- Cross member on top of a mower's cutting deck. The deck hangs from the lift by this member's two ends, and by another at the rear.
- Datum: the deck's top sheet and the machine's middle.
- At each end sits a welded plate, 40 mm square and 10 mm thick, with the lift pin in its centre. The pin's axis is 20 mm above the sheet; the plates' outer faces are 902 mm apart.
- The deck sheet, 2.5 mm steel, is welded along the underside.
- Three lengthwise members, 40 mm wide, butt against the rear face at 370 and 150 mm to the right and 150 mm to the left.
- Load: 1.5 kN at mid-span, half of a 100 kg deck at 3 g.
- Wet clippings lie around it; 300 a year.

A square tube of 40 × 40 × 2 mm answers nearly everything here. Standing on the deck sheet, it has its centre 20 mm up, in line with the lift pins. Its flat rear face takes the butting members without any notching, and its ends match the square end plates.

Between the plates it is 882 mm long. For bending I ignore the help of the deck sheet: 1.5 kN in the middle of 902 mm gives 338 N m. The tube's section modulus is about 3480 mm³, so the stress is 97 MPa, well under S235's yield.

The piece is only sawn to length. It has no holes: the lift pins screw into the end plates, and everything else is welded on. The pins' holes go right through the plates, so the tube is closed once the pins are in, which keeps wet clippings out.

CAD program (FreeCAD, mm):

```python
"""Front bearer. x = 0 is the machine's middle; z = 0 is the tube's axis, 20 mm above the deck sheet."""

import FreeCAD as App
import Part
from FreeCAD import Vector

TUBE, TUBE_WALL, TUBE_CORNER = 40, 2, 4
CRANK_X = 452
BEARER_END_X, BEARER_END_T = CRANK_X - 1, 10
BEARER_HALF = BEARER_END_X - BEARER_END_T


def rounded_bar(size, corner):
    """Square bar along x, centred on the origin, with its long edges rounded."""
    bar = Part.makeBox(2 * BEARER_HALF, size, size, Vector(-BEARER_HALF, -size / 2, -size / 2))
    long_edges = [e for e in bar.Edges if e.BoundBox.XLength > BEARER_HALF]
    return bar.makeFillet(corner, long_edges)


outside = rounded_bar(TUBE, TUBE_CORNER)
inside = rounded_bar(TUBE - 2 * TUBE_WALL, TUBE_CORNER - TUBE_WALL)

result = outside.cut(inside)
Part.show(result)
```
